On top of a dispensing robot's vertical column, a lid is missing. It sits near eye level, so it should look finished: white, without seams, its front falling away softly to the column. We need 300 a year for several years, and one small tool can be paid for.

Datum: the top edge of the column's back plate (y forward from the plate's front face, z up).

- Back plate: 120 mm wide, y −12 to 0. Its rear has two M3 threads at x ±40, z −6.
- Sheet cover: 124.1 mm wide outside, 2 mm thick, front at y 92 with 8 mm corners. Its edge ends at z −0.5 and must not carry the lid.
- The thin cover can spread; the lid has to line up with it.
- Service staff take the lid off with one key. Dry hall, dust, no load but a hand.

A closed, curved shell without seams would mean welding and grinding in sheet metal, 300 times a year. Moulded in white ABS it comes out finished, and a simple two-plate mould that parts at the rim makes it.

The wall is 2.5 mm throughout with 1 degree of draft. The lid is 27 mm high; from y 28 its top falls in an arc of 95 mm radius to a 2 mm edge at the front.

Two inner ribs stand on the back plate and carry the lid, so the cover's edge stays free. Four more reach 6 mm down inside the cover, with 0.3 mm of play and bevelled tips. They centre the lid and push out a side of the cover that leans in, but they can't draw in one that spreads: there a step stays. So the cover's width at its top has to be held to 124.1 ± 0.5 mm when it is bent. All ribs are 1 mm thick at the rim, and their draft of 0.5 degrees a side makes them up to 1.4 mm thick under the top. That is 57% of the wall, where 60% is the usual limit against sink marks. Ribs of about half the wall at the rim, 1.3 mm, would grow to 1.7 mm, or 69%, and sink marks could show on the lid. A root radius of only 0.4 mm adds little there.

The rear wall runs on down as a tongue, 100 x 12 mm, behind the plate. Two M3 screws hold it there, out of sight from the front. Their holes are drilled afterwards, which spares the mould its slides. The tongue's inner face is square to the rim, without draft, so it lies flat on the plate and the screws leave the lid level. With 0.5 degrees of draft it would lean away from the plate, and the screws would tip the lid as they pull the tongue flat: the front, 104 mm away, would rise 0.9 mm, and the gap over the cover would grow there from 0.5 to 1.4 mm. The mould is polished along the draw at this 12 mm high face; the tongue's rear face and ends keep their draft.

CAD program (FreeCAD, mm):

```python
"""Z cap."""

import math
import FreeCAD as App
import Part
from FreeCAD import Vector

CLEARANCE = {3: 3.4, 4: 4.5, 5: 5.5, 6: 6.6, 8: 9}
SIDES = (-1, 1)


def pair(size, middle=0):
    return [middle - size / 2, middle + size / 2]


Z_COVER_D = 104
Z_COVER_T = 2
Z_COVER_R = 8
Z_CAP_H, Z_CAP_LAND, Z_CAP_R, Z_CAP_EDGE = 27, 2, 95, 2
Z_CAP_WALL, Z_CAP_DRAFT, Z_CAP_FILLET = 2.5, 1, 1
Z_CAP_TONGUE, Z_CAP_SCREWS = (100, 12), 80  # its rear wall runs on down behind the back plate
Z_CAP_RIB, Z_CAP_RIB_DRAFT, Z_CAP_RIB_ROOT = (6, 1), 0.5, 0.4  # two ribs stand on the back plate
Z_CAP_GUIDE_YS, Z_CAP_GUIDE_L, Z_CAP_LEAD_IN, Z_CAP_PLAY = (30, 70), 6, 1.5, 0.3  # four reach down into the cover and centre the cap
BACK_T = 12
BACK_W = 120
Z_COVER_W = BACK_W + 2 * Z_COVER_T + 0.1
Z_FRONT, Z_CAP_GUIDE_X = Z_COVER_D - BACK_T, Z_COVER_W / 2 - Z_COVER_T - Z_CAP_PLAY
Z_CAP_REAR = -BACK_T - Z_CAP_WALL


def tapered(xs, ys, height, taper):
    """A block on z = 0 whose four sides lean in by the taper."""
    lean = abs(height) * math.tan(math.radians(taper))
    rings = []
    for z, inset in ((0, 0), (height, lean)):
        x0, x1 = xs[0] + inset, xs[1] - inset
        y0, y1 = ys[0] + inset, ys[1] - inset
        rings.append(Part.makePolygon([
            Vector(x0, y0, z), Vector(x1, y0, z), Vector(x1, y1, z), Vector(x0, y1, z), Vector(x0, y0, z)]))
    return Part.makeLoft(rings, True, True)


def prism(points, along):
    return Part.Face(Part.makePolygon(points + points[:1])).extrude(along)


Z_CAP_CREST = Z_FRONT - math.sqrt(Z_CAP_R ** 2 - (Z_CAP_R - Z_CAP_H + Z_CAP_LAND) ** 2)


def z_cap_form(inset, edge):
    """The cap filled, or the room inside it: x runs across, y forward, and z up from its rim."""
    slope = math.tan(math.radians(Z_CAP_DRAFT))
    lean = Z_CAP_H * slope
    half, rear, front = Z_COVER_W / 2 - inset, Z_CAP_REAR + inset, Z_FRONT - inset
    radius = Z_COVER_R - inset
    cx, cy = half - radius, front - radius

    # drafted sides and front, with a cone at each front corner
    body = prism([Vector(-half, rear, 0), Vector(half, rear, 0),
                  Vector(half - lean, rear, Z_CAP_H), Vector(lean - half, rear, Z_CAP_H)],
                 Vector(0, cy - rear, 0))
    nose = prism([Vector(-cx, cy, 0), Vector(-cx, front, 0),
                  Vector(-cx, front - lean, Z_CAP_H), Vector(-cx, cy, Z_CAP_H)],
                 Vector(2 * cx, 0, 0))
    up = Vector(0, 0, 1)
    right = Part.makeCone(radius, radius - lean, Z_CAP_H, Vector(cx, cy, 0), up, 90)
    left = Part.makeCone(radius, radius - lean, Z_CAP_H, Vector(-cx, cy, 0), up, 90)
    left.rotate(Vector(-cx, cy, 0), up, 90)
    body = body.multiFuse([nose, right, left]).removeSplitter()

    # side view: drafted rear, flat top, and an arc down to the front
    top, r = Z_CAP_H - inset, Z_CAP_R - inset
    centre = Z_CAP_H - Z_CAP_R
    sweep = math.acos(-centre / r)
    x = -Z_COVER_W
    crest = Vector(x, Z_CAP_CREST, top)
    middle = Vector(x, Z_CAP_CREST + r * math.sin(sweep / 2), centre + r * math.cos(sweep / 2))
    end = Vector(x, Z_CAP_CREST + r * math.sin(sweep), 0)
    lines = Part.makePolygon([end, Vector(x, rear, 0), Vector(x, rear + top * slope, top), crest])
    outline = Part.Wire(lines.Edges + [Part.Arc(crest, middle, end).toShape()])
    view = Part.Face(outline).extrude(Vector(2 * Z_COVER_W, 0, 0))
    form = body.common(view).removeSplitter().Solids[0]

    # round the outline of the top and the two rear corners
    rounded = []
    for line in form.Edges:
        zs = [v.Z for v in line.Vertexes]
        if min(zs) > 0.1:
            if not all(abs(v.Y - Z_CAP_CREST) < 0.001 for v in line.Vertexes):
                rounded.append(line)
        elif max(zs) > 1 and line.CenterOfMass.y < 0:
            rounded.append(line)
    return form.makeFillet(edge, rounded).Solids[0]


def z_cap_ribs(ys, height, taper):
    return [tapered(pair(Z_CAP_RIB[0], side * (Z_CAP_GUIDE_X - Z_CAP_RIB[0] / 2)), pair(Z_CAP_RIB[1], y), height, taper)
            for side in SIDES for y in ys]


def z_cap_tongue():
    """Its inner face has no draft, so that it lies flat on the back plate."""
    tongue = tapered(pair(Z_CAP_TONGUE[0]), (Z_CAP_REAR, 0), -Z_CAP_TONGUE[1], Z_CAP_RIB_DRAFT)
    plate = Part.makeBox(Z_COVER_W, 2 * BACK_T, Z_CAP_TONGUE[1], Vector(-Z_COVER_W / 2, -BACK_T, -Z_CAP_TONGUE[1]))
    return tongue.cut(plate)


def z_cap_moulding():
    rib_ys = (-BACK_T / 2, *Z_CAP_GUIDE_YS)
    room = z_cap_form(Z_CAP_WALL, Z_CAP_FILLET)
    room = room.cut(z_cap_ribs(rib_ys, Z_CAP_H, -Z_CAP_RIB_DRAFT)).removeSplitter().Solids[0]

    # where the ribs meet the walls and the top; their own upright corners stay sharp
    roots = []
    for line in room.Edges:
        if line.CenterOfMass.z <= Z_CAP_RIB_ROOT:
            continue
        if not any(all(abs(v.Y - y) < Z_CAP_RIB[1] for v in line.Vertexes) for y in rib_ys):
            continue
        upright = min(v.Z for v in line.Vertexes) < 0.1
        if upright and abs(line.CenterOfMass.x) < Z_CAP_GUIDE_X - Z_CAP_RIB[0] / 2:
            continue
        roots.append(line)
    room = room.makeFillet(Z_CAP_RIB_ROOT, roots)

    guides = []
    for guide in z_cap_ribs(Z_CAP_GUIDE_YS, -Z_CAP_GUIDE_L, Z_CAP_RIB_DRAFT):
        tips = [line for line in guide.Edges
                if abs(line.CenterOfMass.z + Z_CAP_GUIDE_L) < 0.001 and abs(line.CenterOfMass.x) > Z_CAP_GUIDE_X - 1]
        guides.append(guide.makeChamfer(Z_CAP_LEAD_IN, tips))

    cap = z_cap_form(0, Z_CAP_EDGE).cut(room)
    cap = cap.multiFuse(guides).removeSplitter()
    return cap.fuse(z_cap_tongue()).removeSplitter()


part = z_cap_moulding()
holes = [Part.makeCylinder(CLEARANCE[3] / 2, Z_CAP_WALL, Vector(x, Z_CAP_REAR, -Z_CAP_TONGUE[1] / 2), Vector(0, 1, 0))
         for x in pair(Z_CAP_SCREWS)]

result = part.cut(holes).removeSplitter()
Part.show(result)
```
